Right-hand edge member of a folding bed frame; 1,000 a year. Lengths run from the bed's middle (minus toward the head), heights from the rear of the front panels.

Slat holders meet its inner flank, 715 mm from the centre line; the pivot arm lies against its outer flank at 740.

- Panels: 4.2 mm screws at −923.5, −603.5, −402.5, −82.5, 118.5, 438.5, 639.5, 959.5.
- Slat holders: 18 at 105 pitch, each with two 9.6 mm snap pegs 32 apart, height 40.
- End rails: M8 at ±941 and ±976, height 25.
- Arm: 12 mm pin at −768, height 22; M8 at −848 (height 36) and −646 (height 22), fitted from inside the frame with 14 mm spacers.
- Straps: 4.2 mm screws at ±735, height 32.
- Ends: push-in plugs with 5 mm heads, flush with the end rails' outer sides at ±1,018.5.

The mattress begins at height 59. Supports are at −768 and 963. Two people, 1,800 N, may sit over one metre at mid-span.

This is a beam 25 mm wide with many fixings, so I take S355 rectangular tube, 50 x 25 x 2, sawn to 2,027 mm, drilled in a jig and powder coated.

The sitters give 900 N × (0.866 − 0.25) m = 554 N·m. At the panel screws, where both the front and rear walls are drilled, that is about 220 MPa against a yield of 355.

Panel and M8 screws mustn't squeeze the tube, so each clamps one wall and is driven through a larger hole opposite: 5.5 with 11 mm for the panels, 9 with 15 mm for the M8 screws. The 15 mm holes on the inner flank also let the arm's spacers in. The wide panel holes leave room to line the panels up.

Peg holes are 10 mm. At height 40 their upper edge is at 45, still on the flat of the flank. The arm's pin passes through 12.2 mm holes in both walls and is welded at the inner one.

CAD program (OpenSCAD, mm):

```openscad
// Right rail.

$fn = 96;

HEIGHT = 2180;
BOARD = 18;
PLINTH_H = 70;
GAP = 4;
FRONTS = 4;
CEILING = HEIGHT - BOARD;
FRONT_H = (CEILING - PLINTH_H - 2 * GAP) / FRONTS;
FRONT_ZS = [for (i = [0 : FRONTS - 1]) PLINTH_H + GAP + (i + 0.5) * FRONT_H];
PIVOT_Y = 100;
PIVOT_Z = 330;
ARM_SCREWS = [[-80, -46], [122, -60]];
HANGER_D = 12;
HANGER_V = -60;
WELD_PLAY = 0.2;
MATTRESS_L = 2000;
BED_Z = 1098;
RAIL_W = 25;
RAIL_H = 50;
RAIL_WALL = 2;
RAIL_R = 4;
PLUG_HEAD = 5;
TAB_BOLTS = [30, 65];
BOLT_HOLE = 9;
BOLT_ACCESS = 15;
SCREW_ACCESS = 11;
FRONT_SCREW_PITCH = 320;
FRONT_SCREW_HOLE = 5.5;  // wide holes let the panels be aligned
GUARD_D = 12;
SLAT_ROWS = 18;
SLAT_PITCH = 105;
SLAT_Y = 58;
PEG_HOLE = 10;
PEG_PITCH = 32;
BOTH = [-1, 1];  // left and right, or head and foot
RAIL_MID = BOARD + RAIL_H / 2;
END_U = (MATTRESS_L + GUARD_D) / 2;  // end rails from the middle of the bed
SIDE_RAIL_L = 2 * (END_U - PLUG_HEAD) + RAIL_W;
SLAT_US = [for (i = [0 : SLAT_ROWS - 1]) SLAT_PITCH * (i - (SLAT_ROWS - 1) / 2)];
FRONT_SCREW_ZS = [for (z = FRONT_ZS, s = BOTH) z + s * FRONT_SCREW_PITCH / 2];
STRAP_U = 7 * SLAT_PITCH;  // between two slats
STRAP_SCREW_Y = BOARD + 32;
STRAP_PILOT = 3.5;
eps = 0.01;

module rail(length) {
    translate([0, 0, RAIL_H / 2])
        rotate([90, 0, 90])
            linear_extrude(height = length, center = true)
                difference() {
                    offset(r = RAIL_R)
                        square([RAIL_W - 2 * RAIL_R, RAIL_H - 2 * RAIL_R], center = true);
                    offset(r = RAIL_R - RAIL_WALL)
                        square([RAIL_W - 2 * RAIL_R, RAIL_H - 2 * RAIL_R], center = true);
                }
}

module flank_holes(flank, us, y, d) {
    for (u = us)
        translate([u, flank * RAIL_W / 2, y - BOARD])
            rotate([flank * 90, 0, 0])
                translate([0, 0, -eps])
                    cylinder(d = d, h = RAIL_R + eps);
}

module bolt_holes(flank, us, y) {
    flank_holes(flank, us, y, BOLT_HOLE);
    flank_holes(-flank, us, y, BOLT_ACCESS);
}

module long_rail(length, slat_flank) {
    pegs = [for (u = SLAT_US, s = BOTH) u + s * PEG_PITCH / 2];
    difference() {
        rail(length);
        for (z = FRONT_SCREW_ZS)
            translate([z - BED_Z, 0, 0]) {
                translate([0, 0, -eps])
                    cylinder(d = FRONT_SCREW_HOLE, h = RAIL_R + eps);
                translate([0, 0, RAIL_H - RAIL_R])
                    cylinder(d = SCREW_ACCESS, h = RAIL_R + eps);
            }
        flank_holes(slat_flank, pegs, SLAT_Y, PEG_HOLE);
    }
}

hand = 1;

difference() {
    long_rail(SIDE_RAIL_L, -hand);
    bolt_holes(-hand, [for (s = BOTH, u = TAB_BOLTS) s * (END_U - u)], RAIL_MID);
    for (p = ARM_SCREWS)
        bolt_holes(hand, [PIVOT_Z + p[0] - BED_Z], PIVOT_Y + p[1]);
    // the pin is welded in the inner wall
    translate([PIVOT_Z - BED_Z, 0, PIVOT_Y + HANGER_V - BOARD])
        rotate([90, 0, 0])
            cylinder(d = HANGER_D + WELD_PLAY, h = 2 * RAIL_W, center = true);
    flank_holes(-hand, [for (s = BOTH) s * STRAP_U], STRAP_SCREW_Y, STRAP_PILOT);
}
```
